Twelve M4 cap screws hold a robot's cast aluminium arm to the output of its shoulder gear. Their heads alone would press into the casting. Something must spread their load.

- Screws on a 76 mm circle, evenly spaced; heads 7 mm in diameter; holes in the arm 4.5 mm.
- Each is tightened to 4.5 N m, which clamps with about 5.6 kN.
- The casting should see no more than 100 MPa.
- The seat is the flat floor of a round recess, 90 mm in diameter and 16 mm deep, closed by a cap. The screw heads share that depth.
- The joint passes up to 137 N m, reversing all day.
- One per robot, 600 a year.

Under a bare 7 mm head with a 4.5 mm hole there are only 23 mm² of casting, or about 250 MPa. A steel ring 2 mm thick spreads the force at roughly 45° to an 11 mm circle. That makes 79 mm² and 71 MPa, under the limit.

The same 11 mm sets the ring's width of 12 mm, so it measures 88 mm outside and 64 mm inside. It drops into the 90 mm recess with 1 mm to spare all round. A full disc would spread the load no better and weigh twice as much on a moving arm.

One ring replaces twelve loose washers and can't be left out at a single screw. It is laser cut from C45 with twelve 4.5 mm holes and blackened. No bending or machining is needed.

The model, in CadQuery:

```python
"""Shoulder clamp ring."""

import cadquery as cq


CLEARANCE = {3: 3.4, 4: 4.5, 5: 5.5, 6: 6.6, 8: 9}

# shoulder gear, size 25
spline_circle = 76
screw = 4

GEAR_SCREWS = 12
CLAMP_RING_T, CLAMP_RING_W = 2, 12                                   # steel, under the heads of a gear's output screws

ring = (
    cq.Workplane("XY")
    .circle((spline_circle + CLAMP_RING_W) / 2)
    .circle((spline_circle - CLAMP_RING_W) / 2)
    .extrude(CLAMP_RING_T)
    .cut(
        cq.Workplane("XY")
        .polarArray(spline_circle / 2, 0, 360, GEAR_SCREWS)
        .circle(CLEARANCE[screw] / 2)
        .extrude(CLAMP_RING_T)
    )
)

result = ring
```
